- In a robot joint's brake, a 5 mm steel pin drops into the path of a star wheel and stops it. This part holds the pin against the sideways blow and carries the pin's solenoid.
- Datum: the underside of a 3.04 mm aluminium plate, with a 10 mm hole on the pin's axis.
- The wheel's near face lies 8.7 to 8.9 mm below the datum.
- An encoder disc spins below the plate. Its edge is 7 mm from the pin's axis.
- The solenoid comes from above. Its M8 × 0.75 nose reaches 1.3 mm below the datum, and its shoulder rests on the plate's upper face.
- Blow: up to 700 N, sideways, at the wheel.
- Dry, inside a closed joint.
- 24,000 a year.

A pin held only in the solenoid would take the blow on a lever of about 8 mm. This guide reaches down to 7.9 mm below the plate, 0.8 to 1 mm from the wheel, so the lever to the middle of the 1.2 mm thick wheel is only about 1.5 mm. Its bore is 5.03 mm and guides the pin over the last 3.9 mm.

The blow then goes into the plate through a 13 mm head under it and a 10.04 mm spigot pressed into its hole. The head can't be much wider, since it already passes the encoder disc by 0.5 mm. The spigot is 2.8 mm long in a 3.04 mm plate, so the solenoid's shoulder meets the plate first and clamps it against the head.

Tempered 42CrMo4 bar stands the hammering. Spigot, thread and bore are turned in one chucking, which keeps the pin in line with its solenoid. The part is blackened.

The model, in FreeCAD:

```python
"""Brake guide."""

import FreeCAD as App
import Part
from FreeCAD import Vector

PRESS = 0.01
SOLENOID_THREAD = 8
BRAKE_GUIDE_SEAT, BRAKE_GUIDE_HEAD, BRAKE_GUIDE_BORE, BRAKE_GUIDE_TOP, BRAKE_GUIDE_TIP = 10, 13, 5.03, 2.8, -7.9
BRAKE_GUIDE_THREAD, BRAKE_GUIDE_FLOOR, SOLENOID_CORE = -2, -3.3, 7.3


def outline(profile):
    """Corner points of a profile; a third number on a point chamfers that corner."""
    points = []
    for k, (u, v, *edge) in enumerate(profile):
        corner = Vector(u, 0, v)
        if edge:
            for j in (k - 1, k + 1):
                side_u, side_v = profile[j % len(profile)][:2]
                direction = Vector(side_u, 0, side_v) - corner
                direction.normalize()
                points.append(corner + direction * edge[0])
        else:
            points.append(corner)
    return points


def side_view(profile):
    """A profile of (r, z) or (x, z) points as a face in the XZ plane."""
    points = outline(profile)
    return Part.Face(Part.makePolygon(points + [points[0]]))


def turned(profile):
    return side_view(profile).revolve(Vector(0, 0, 0), Vector(0, 0, 1), 360)


def brake_guide_profile():
    seat_r, head_r, bore_r = BRAKE_GUIDE_SEAT / 2 + 2 * PRESS, BRAKE_GUIDE_HEAD / 2, BRAKE_GUIDE_BORE / 2
    return [(bore_r, BRAKE_GUIDE_TIP), (head_r, BRAKE_GUIDE_TIP, 2), (head_r, 0), (seat_r, 0), (seat_r, BRAKE_GUIDE_TOP, 0.3),
            (SOLENOID_THREAD / 2, BRAKE_GUIDE_TOP), (SOLENOID_THREAD / 2, BRAKE_GUIDE_THREAD), (SOLENOID_CORE / 2, BRAKE_GUIDE_THREAD),
            (SOLENOID_CORE / 2, BRAKE_GUIDE_FLOOR), (bore_r, BRAKE_GUIDE_FLOOR - 0.3 * (SOLENOID_CORE - BRAKE_GUIDE_BORE))]


def make_brake_guide():
    """It bears the pin a millimetre from the wheel, and its spigot and head lead the blow into the plate, past the solenoid that is screwed into it."""
    return turned(brake_guide_profile())


result = make_brake_guide()
Part.show(result)
```
